Where the operating shaft enters a gas-filled switch tank, a boss must hold the shaft's seal cartridge and locate the mechanism inside. All positions are on the shaft's axis, measured back from the tank's front rim: the 4 mm stainless front plate has its outer face at 14 mm and a 52.2 mm hole; the cartridge has an M42 x 1.5 head, 12 mm long, whose shoulder seats at 7 mm, and a 38 mm barrel that ends at 34 mm and carries an O-ring 39 mm across; the mechanism's ring, bored 52.08 mm, begins at 38 mm, and inside it a bush and clip, 38 mm across, reach forward to 40 mm. The boss must be tight at 0.07 MPa gauge and under vacuum, from -40 to 50 °C, and take a 400 N pull on the shaft 41 mm in front of the rim; we build 800 a year.

One turned piece of 304L does both jobs, so seal and mechanism share an axis, and it welds to the stainless plate. A 55 mm shoulder stops on the plate and sets the depth. The 52 mm spigot behind it passes through the plate and runs on to 45 mm behind the rim, where it enters the mechanism's ring with 0.08 mm of play; a 2 mm chamfer leads it in.

The cartridge's O-ring has to pass the thread unharmed. M42 x 1.5 leaves about 40.4 mm inside its crests, against 39 mm over the ring, and a cone from 39.4 mm then squeezes the ring gently into the 38 mm bore. That bore is finished after welding, true to the spigot, as weld heat would pull it out of round.

At the rear the bore opens to 44 mm, which leaves 3 mm round the clip. The wall is 6.5 mm outside the thread and 4 mm at the rear.

The model, in CadQuery:

```python
"""Shaft boss. Threaded M42 x 1.5 for the seal cartridge, whose O-ring passes the thread and is led into the bore; its inner end is the mechanism's pilot.

z = 0 lies 25 mm behind the tank's front rim, and z points forward, out of the tank.
"""

import cadquery as cq

END_RECESS = 25
EMBOSS_H = 11
BOSS_D = 55
BOSS_H = 33
BOSS_SPIGOT_D, BOSS_SPIGOT_L = 52, 9
PILOT_L = 11
PILOT_BORE = 44
CARTRIDGE_D, CARTRIDGE_THREAD, CARTRIDGE_THREAD_L = 38, 42, 12
CARTRIDGE_Y = (END_RECESS - BOSS_H + 3, END_RECESS + BOSS_SPIGOT_L)
BOSS_STEP = END_RECESS - CARTRIDGE_Y[0] - CARTRIDGE_THREAD_L

bore, relief, spigot, end = CARTRIDGE_D / 2, CARTRIDGE_THREAD / 2 + 0.25, BOSS_SPIGOT_D / 2, -BOSS_SPIGOT_L - PILOT_L

# The half section (radius, z), turned about the shaft axis
boss = (
    cq.Workplane("XZ")
    .polyline([
        (bore, -BOSS_SPIGOT_L),
        (PILOT_BORE / 2, -BOSS_SPIGOT_L),
        (PILOT_BORE / 2, end),
        (spigot - 2, end),
        (spigot, end + 2),
        (spigot, EMBOSS_H),
        (BOSS_D / 2, EMBOSS_H),
        (BOSS_D / 2, BOSS_H),
        (CARTRIDGE_THREAD / 2, BOSS_H),
        (CARTRIDGE_THREAD / 2, BOSS_STEP + 3),
        (relief, BOSS_STEP + 3),
        (relief, BOSS_STEP),
        (bore + 0.7, BOSS_STEP),
        (bore, BOSS_STEP - 2.5),
    ])
    .close()
    .revolve(360, (0, 0, 0), (0, 1, 0))
)

# Round the outer rim of the top face
boss = boss.faces(">Z").edges(cq.selectors.RadiusNthSelector(-1)).fillet(2)

result = boss
```
